Design the arm that carries a hose clamp beside a robot's shoulder, where a cable conduit and an air hose leave the turret.

- Datum: the midpoint between two M6 tapped holes, 30 mm apart across the arm, in a level cast pad. x points outward and z up from the pad's face.
- The pad supports the arm from x = −25 to x = 13.
- The same two screws also hold a P-clip each, 15 mm wide, on top.
- The clamp sits with its base centred at x = 108, z = 11, tilted up by 15° outward. Its base is 30 mm along the arm and 53 mm across.
- One M6 × 35 screw goes down through the 29 mm high clamp.
- Load: a 200 N tug at the clamp, up or down.
- Wet, gritty laboratory air.
- Quantity: 1,500 a year.

The clamp's screw decides the thickness. An M6 × 35 passes 29 mm of clamp and has 6 mm left, so a 6 mm plate gives it thread over its full depth without a nut.

One strip of S355 does the job, laser-cut and bent once by 15°. It is 48 mm wide, nearly the clamp's width. The bend lies 90 mm from the fixing screws, and the 40 mm tab beyond it carries the clamp in its middle. The inner bend radius is 7.5 mm.

An upward tug bends the strip at its screw line, where two 6.6 mm holes leave 34.8 mm. The moment is 200 × 0.108 = 21.6 N m and the section modulus 34.8 × 6²/6 = 209 mm³, so the stress is 103 MPa of the 355 at which the steel yields. A 10 mm heel behind the screws spreads their load on the pad. Paint keeps off rust.

The model, in OpenSCAD:

```openscad
// Clamp bracket.

$fn = 96;

CLEAR_M6 = 6.6;  // ISO 273, medium
BRACKET_THICK = 6;
BRACKET_WIDTH = 48;
CLAMP_REACH = 90;
CLAMP_SLANT = 15;
CLAMP_TAB = 40;
BRACKET_HEEL = 10;
CLAMP_HOLE = 6;
eps = 0.01;


function arc(centre, r, from, to, steps = 12) =
    [for (k = [0 : steps]) let (a = from + (to - from) * k / steps) centre + r * [cos(a), sin(a)]];


// A bent strip, turning up by the slant with an inner radius of 1.25 thicknesses.
module angle_strip(thick, width, heel, reach, tab, slant) {
    inner = 1.25 * thick;
    outer = 2.25 * thick;
    centre = [reach - outer * tan(slant / 2), outer];
    tip = [reach, 0] + tab * [cos(slant), sin(slant)];

    rotate([90, 0, 0])
        linear_extrude(width, center = true)
            polygon(concat(
                [[-heel, 0]],
                arc(centre, outer, -90, slant - 90),
                [tip, tip + thick * [-sin(slant), cos(slant)]],
                arc(centre, inner, slant - 90, -90),
                [[-heel, thick]]
            ));
}


module clamp_seat() {
    translate([CLAMP_REACH, 0, 0])
        rotate([0, -CLAMP_SLANT, 0])
            translate([CLAMP_TAB / 2, 0, BRACKET_THICK])
                children();
}


module bracket_holes() {
    for (y = [-15, 15])
        translate([0, y, -eps])
            cylinder(d = CLEAR_M6, h = BRACKET_THICK + 2 * eps);
}


difference() {
    angle_strip(BRACKET_THICK, BRACKET_WIDTH, BRACKET_HEEL, CLAMP_REACH, CLAMP_TAB, CLAMP_SLANT);
    clamp_seat()
        translate([0, 0, -BRACKET_THICK - 1])
            cylinder(d = CLAMP_HOLE, h = BRACKET_THICK + 2);
    bracket_holes();
}
```
